Service staff correct a pipette's volume by turning this part, whose lower end fixes the plunger's first stop. The piston is 4 mm across, and one turn should change the dose by 10 µL. Heights are from that lower end at the nominal setting.

- Frame: M14 x 0.8 internal thread, from −1.5 to 6.5 mm.
- Stop sleeve: 12.6 mm head, sprung up against the lower end with about 6 N.
- Plunger stem: 10.5 mm tube sliding through, to be guided here. At 200 µL its end rests 16 mm up.
- Top cap: 13 mm hole with a 20-mark scale, its face at 22.8 mm. Below, a 14.5 mm bore spans 19 to 21.4 mm.
- O-ring 12.5 x 1 mm: rides on this part from 19.5 to 20.5 mm and rubs in that bore, to hold the setting.
- Lever fork: 14.2 mm wide inside, 14 to 17 mm up.

A key comes from above, round the stem. Steam at 121 °C; 60,000 a year.

A turn of 0.8 mm moves the stop by 0.8 x 12.57 = 10 µL, so each of the 20 marks is worth 0.5 µL. The stop must stay put in steam, hence PPS-GF40. Injection moulding forms the thread in two jaws, with no cutting.

The lower 6.5 mm is threaded. Above it a neck of 13.1 mm, narrowing to 12.8 mm, passes the lever's fork and the cap's hole. The O-ring sits on this neck and is squeezed by about 15%. A ledge of 13.8 mm keeps it from being pushed down.

The stem is guided only in the top 3 mm, by a 10.7 mm land. At 200 µL the stem's end rests at 16 mm, so a land near the bottom would lose it on every stroke. Below the land the bore widens to 11.15 mm for draft, which still leaves a 0.7 mm wide ring for the sleeve to press on.

The top face has two notches of 1.2 mm for the key and a shallow pointer to read against the scale.

The model, in build123d:

```python
"""Calibration screw."""

from math import radians, tan
from build123d import *

BASE = (Align.CENTER, Align.CENTER, Align.MIN)
DRAFT = 0.6
PLAY = 0.1
STROKE = 16
DISH_Z = 238.8
STEM_D = 10.5
STEM_Z = 232
FIRST_STOP_Z = STEM_Z - STROKE
CAL_D = 14
CAL_THREAD = 6.5
CAL_NECK_D = 13.1
DRAG_Z = 235.5
DRAG_D = 12.8
DRAG_CORD = 1


def post(d, z0, z1, mode=Mode.ADD, draft=DRAFT):
    """A round of diameter d at z0 that narrows toward z1."""
    radii = (d / 2, d / 2 - abs(z1 - z0) * tan(radians(draft)))[::1 if z1 > z0 else -1]
    with Locations((0, 0, min(z0, z1))):
        if draft:
            Cone(*radii, abs(z1 - z0), align=BASE, mode=mode)
        else:
            Cylinder(d / 2, abs(z1 - z0), align=BASE, mode=mode)


def block(width, y0, y1, z0, z1, mode=Mode.ADD):
    with Locations((0, (y0 + y1) / 2, z0)):
        Box(width, abs(y1 - y0), z1 - z0, align=BASE, mode=mode)


length, guide_d = DISH_Z - FIRST_STOP_Z, STEM_D + 2 * PLAY
with BuildPart() as screw:
    post(CAL_D, 0, CAL_THREAD, draft=0)
    post(CAL_NECK_D, CAL_THREAD, length)
    post(DRAG_D + DRAG_CORD, DRAG_Z - 1 - FIRST_STOP_Z, DRAG_Z - FIRST_STOP_Z, draft=0)  # ledge under the drag ring
    post(guide_d + 0.45, 0, length - 3, Mode.SUBTRACT)
    post(guide_d, length - 3, length, Mode.SUBTRACT, 0)
    block(CAL_D, -0.6, 0.6, length - 1.2, length, Mode.SUBTRACT)  # notches for the key
    block(0.6, 0, CAL_D, length - 0.3, length, Mode.SUBTRACT)  # pointer

result = screw.part
```
